This lid closes an aircraft's parachute bay flush with its back, and must fly clear when the latch lets go. The opening runs from 0 to 333 mm aft between straight side edges 38 mm above the thrust axis, is about 113 mm wide in front and 94 mm behind, and has slanted front corners, which run from 49 mm off centre at the front edge to 58 mm at 23 mm aft; the body's arched back stands 67 mm above that axis in front and 61 mm behind. On the centre line, M2.5 screws hold a latch eye at 16 mm and a hinge leaf at 316 mm, both also bonded underneath; a bow bonded across at 254 mm takes the tether, by which the lid draws out the parachute's bag; a 9.6 N spring pushes up at 90 mm, and a 4 mm cord that enters at the front edge, 38 mm right of centre, must come free as the lid leaves. Flight suction reaches about 26 N, in sun and rain; 100 a year.

A light, shallow arch with no undercut suits forming: two polycarbonate sheets of 1.5 mm, each drawn to about 1 mm and trimmed, then bonded one inside the other and painted. Polycarbonate also survives being thrown off and dragged on a tether.

The trimmed length is 332.4 mm, which leaves small gaps at front and back, and the sides end 0.15 mm above their seat. The front corners are cut at a slant with a 0.4 mm gap to the shell.

For the cord there is a notch 6 mm wide, open to the front and about 15 mm long. A closed hole would hold the cord as the lid swings back.

Two 2.9 mm holes on the centre line take the screws. The suction is light, 26 N over the lid or about 0.75 kPa, and bends a single 1 mm sheet to only 9 MPa. But eye and leaf hold the lid on its centre line alone, so each side is a cantilever, 64 mm straight from crown to edge: 0.00075 × 64⁴ / (8 × 2300 × 1³ / 12) = 8 mm. A single sheet's side edges would lift by about that much at full suction, and let rain in. So a second 1 mm sheet is bonded inside it, from 20 mm behind the front edge, clear of the notch, to 10 mm short of the back. It ends 8 mm above the side edges, clear of the seat's lip, which stands about 5 mm up behind them. It is cut 0.5 mm clear of eye, bow and leaf, and so lies in two pieces, before and behind the bow. With 2.15 mm in all, glue included, the edges lift by 8 / 2.15³ = 0.8 mm, and by about 1 mm beside the eye, where the gap leaves a little single sheet to bend; the lip still stands well above that. The second sheet adds about 40 g. Stiffening at the latch is left to the bonded eye, so the formed sheets stay plain.

The part in CadQuery (millimetres):

```python
"""Parachute hatch. x runs aft, with the opening's front edge at x 752; y runs to the right from the centre line, z up from the thrust axis."""

import math
import cadquery as cq

GLUE = 0.15
SEAM = 0.4
DRAFT = 0.03
WALL, MID = 1.0, 4  # MID: height of the widest line
HULL = [  # x, half width, top, bottom, fullness
    (197, 60.5, 60.5, -60.5, 2), (235, 61, 63, -61, 2.5), (290, 61, 67, -62, 3), (770, 61, 67, -62, 3),
    (970, 60, 67, -53, 3), (1085, 53, 61, -46, 2.8), (1160, 43, 46, -38, 2.5), (1250, 26, 27, -26, 2)]
CONE_X = 1085
COVER_X = (206, 385, 752)
HATCH_Z, HATCH_CORNER = 38, ((752, 49), (775, 58))  # sill of the parachute hatch, which runs on to the tail cone; x, y of its slanted front corner
NOTCH = 6
HATCH_NOTCH = (767, 38)


def through(rows, s):
    """The row at s on smooth curves through rows, which run on straight beyond their ends."""
    last = len(rows) - 1
    rate = lambda i: [(b - a) / (rows[i + 1][0] - rows[i][0]) for a, b in zip(rows[i], rows[i + 1])]
    slope = lambda i: rate(min(i, last - 1)) if i in (0, last) else [2 * p * q / (p + q) if p * q > 0 else 0 for p, q in zip(rate(i - 1), rate(i))]
    if not rows[0][0] < s < rows[last][0]:
        end = 0 if s <= rows[0][0] else last
        return [v + p * (s - rows[end][0]) for v, p in zip(rows[end], slope(end))][1:]
    k = sum(r[0] <= s for r in rows) - 1
    h = rows[k + 1][0] - rows[k][0]
    t = (s - rows[k][0]) / h
    return [(1 + 2 * t) * (1 - t) ** 2 * a + t * (1 - t) ** 2 * h * p + t * t * (3 - 2 * t) * b + t * t * (t - 1) * h * q
            for a, b, p, q in zip(rows[k], rows[k + 1], slope(k), slope(k + 1))][1:]


def steps(a, b, count):
    return [a + (b - a) * k / count for k in range(count + 1)]


def polar(r, angle):
    return r * math.cos(math.radians(angle)), r * math.sin(math.radians(angle))


def slab(x0, x1, y0=-300, y1=300, z0=-200, z1=200):
    return cq.Workplane().box(x1 - x0, y1 - y0, z1 - z0, centered=False).translate((x0, y0, z0))


def peg(plane, d, z0, z1):
    return cq.Workplane(plane).workplane(offset=z0).circle(d / 2).extrude(z1 - z0)


def oval(half, high, n, angle, lean=0):
    """A point across and up on a superellipse whose sides lean in."""
    c, s = polar(1, angle)
    r = (abs(c) ** n + abs(s) ** n) ** (-1 / n)
    return (half - lean * abs(high * r * s)) * r * c, high * r * abs(s)


def hull_point(x, angle, depth=0):
    """On the body, or depth under its skin. The angle runs from the right side over the top."""
    here, on = through(HULL, x), through(HULL, x + 1)
    half = here[0] - depth * math.hypot(1, on[0] - here[0])
    high = here[1] - MID - depth * math.hypot(1, on[1] - here[1])
    y, z = oval(half, high, here[3], angle, DRAFT)
    return cq.Vector(x, y, MID + z)


def on_hull(x, angle):
    aft = hull_point(x + 0.5, angle) - hull_point(x - 0.5, angle)
    across = hull_point(x, angle + 0.5) - hull_point(x, angle - 0.5)
    return cq.Plane(origin=hull_point(x, angle), xDir=aft, normal=across.cross(aft))


def arch(x, depth):
    return [hull_point(x, a, depth) for a in steps(0, 180, 20)]


def stations(x0, x1):
    return steps(x0, x1, max(round((x1 - x0) / 12), 4))


def skirt(point, way):
    """Where a wall ends that runs on past the parting, with its draft."""
    z = -22
    return cq.Vector(point.x, point.y + way * abs(z - point.z) * 2 * DRAFT, z)


def rim(x, depth):
    """A closed section of the upper hull: the arch and its skirts."""
    a = arch(x, depth)
    left, right = skirt(a[-1], -1), skirt(a[0], 1)
    return cq.Wire.assembleEdges([
        cq.Edge.makeSpline(a, parameters=list(range(len(a)))),
        cq.Edge.makeLine(a[-1], left),
        cq.Edge.makeLine(left, right),
        cq.Edge.makeLine(right, a[0]),
    ])


def half_hull(depth, x0, x1):
    return cq.Workplane(obj=cq.Solid.makeLoft([rim(x, depth) for x in stations(x0, x1)]))


LEAF_SEAT = on_hull(CONE_X - 17, 90)


def hatch_corners(gap):
    """What the hatch's slanted front corners leave to the shell."""
    (x0, y0), (x1, y1) = HATCH_CORNER
    return (
        cq.Workplane("XY", origin=(0, 0, HATCH_Z - 1))
        .polyline([(x0, y0 - gap), (x1, y1 - gap), (x0, y1)])
        .close()
        .extrude(20)
        .mirror("XZ", union=True)
    )


def cover(x0, x1, sill, holes, notch):
    body = (
        half_hull(0, x0 - 4, x1 + 4)
        .intersect(slab(x0, x1, z0=sill + GLUE))
        .cut(half_hull(WALL, x0 - 10, x1 + 10))
    )
    for seat, d in holes:
        body = body.cut(peg(seat, d, -4, 4))
    slot = (
        cq.Workplane("XY", origin=(x0, notch[1], sill))
        .slot2D(2 * (notch[0] - NOTCH / 2 - x0) + NOTCH, NOTCH)
        .extrude(40)
    )
    return body.cut(slot)


HATCH = (COVER_X[2] + SEAM, CONE_X - SEAM / 2, HATCH_Z, [(LEAF_SEAT, 2.9), (on_hull(COVER_X[2] + 16, 90), 2.9)], HATCH_NOTCH)
DOUBLER = (HATCH[0] + 20, HATCH[1] - 10, HATCH_Z + GLUE + 8)  # second sheet: from x, to x, its lower edge
DOUBLER_GAPS = ((750, 840, 7.5), (828, 850, 12.5), (999.5, 1012.5, 70), (1060, 1090, 12.5))  # from x, to x, half width: round the eye's narrow and wide parts, the bow and the leaf


def doubler():
    """The second sheet, bonded inside the first; it is drawn with its glue, and reaches into the first so that they make one solid."""
    x0, x1, low = DOUBLER
    sheet = (
        half_hull(WALL / 2, x0 - 4, x1 + 4)
        .intersect(slab(x0, x1, z0=low))
        .cut(half_hull(2 * WALL + GLUE, x0 - 10, x1 + 10))
    )
    for a, b, half in DOUBLER_GAPS:
        sheet = sheet.cut(slab(a, b, -half, half))
    return sheet


result = cover(*HATCH).union(doubler()).cut(hatch_corners(SEAM))
```
